The crank handle of a trailer jack ends in a plain 12 mm steel rod, and we need the grip that spins on it. Measure from the outer face of an 18 mm shim that backs the grip on the crank's side. A washer, 24 mm across and 2.5 mm thick, sits on the rod with its inner face at 47 mm. A push-on cap, 23 mm across, follows and ends at 58 mm. That sharp-edged hardware should be out of the hand's reach.

People crank with up to 150 N, sometimes 250 N, bare-handed or in gloves, for 80 turns at a time. It must not rub the palm or slip out of the hand. It stays outdoors all year, in frost and sun. We'll need 50,000 a year.

The grip is injection moulded in black polypropylene, which slides on steel without grease. It is 67 mm long and swells from 21 to 35 mm across toward its free end, so the hand doesn't slide off.

A solid moulding that thick would sink and cool slowly. So the skin is 3.5 mm thick, and six ribs inside run on the rod. The bore starts at 12.4 mm and widens with 0.6° of draft so that the core pulls out.

The ribs stop 46 mm from the inner end. The washer sits at 47 mm, so the grip has 1 mm of end play and spins freely. Past the ribs the skin carries on as a hollow, wide enough for the 24 mm washer, and covers the push-on cap by about 9 mm. The ends are rounded for the hand.

The part in FreeCAD (millimetres):

```python
"""Grip."""

from math import radians, tan
import FreeCAD as App
import Part
from FreeCAD import Vector

DRAFT = 0.6  # degrees, in moulds
GRIP_L = 67
GRIP_WALL = 3.5
GRIP_SMALL, GRIP_MID, GRIP_BIG = 21, 30.5, 35
GRIP_BORE = 12.4
GRIP_SEAT = 46
RIBS = 6
RIB_T = 2.5


def grip_body(inset=0):
    """The solid that the grip's skin bounds, moved in by inset."""
    bottom = Vector(GRIP_SMALL / 2 - inset, 0, 0)
    middle = Vector(GRIP_MID / 2 - inset, 0, GRIP_L / 2)
    top = Vector(GRIP_BIG / 2 - inset, 0, GRIP_L)
    skin = Part.Arc(bottom, middle, top).toShape()
    rest = Part.makePolygon([top, Vector(0, 0, GRIP_L), Vector(0, 0, 0), bottom])
    profile = Part.Face(Part.Wire([skin] + rest.Edges))
    return profile.revolve(Vector(0, 0, 0), Vector(0, 0, 1), 360)


def edge_height(edge):
    return edge.CenterOfMass.z


hollow = grip_body(GRIP_WALL).cut(Part.makeCylinder(GRIP_BIG, GRIP_WALL))
hollow = hollow.makeFillet(1, [min(hollow.Edges, key=edge_height)])

rib_top = RIB_T - 2 * GRIP_SEAT * tan(radians(DRAFT))
rib = Part.Face(
    Part.makePolygon(
        [
            Vector(-RIB_T / 2, -GRIP_BIG, 0),
            Vector(RIB_T / 2, -GRIP_BIG, 0),
            Vector(rib_top / 2, -GRIP_BIG, GRIP_SEAT),
            Vector(-rib_top / 2, -GRIP_BIG, GRIP_SEAT),
            Vector(-RIB_T / 2, -GRIP_BIG, 0),
        ]
    )
).extrude(Vector(0, 2 * GRIP_BIG, 0))
for n in range(RIBS // 2):  # ribs run on the rod and seat the washer
    hollow = hollow.cut(rib.rotated(Vector(0, 0, 0), Vector(0, 0, 1), n * 360 / RIBS))

bore = Part.makeCone(GRIP_BORE / 2, GRIP_BORE / 2 + GRIP_L * tan(radians(DRAFT)), GRIP_L)

grip = grip_body()
grip = grip.makeFillet(2.5, [max(grip.Edges, key=edge_height)])
grip = grip.makeFillet(1, [min(grip.Edges, key=edge_height)])
grip = grip.cut(hollow).cut(bore)

result = grip
Part.show(result)
```
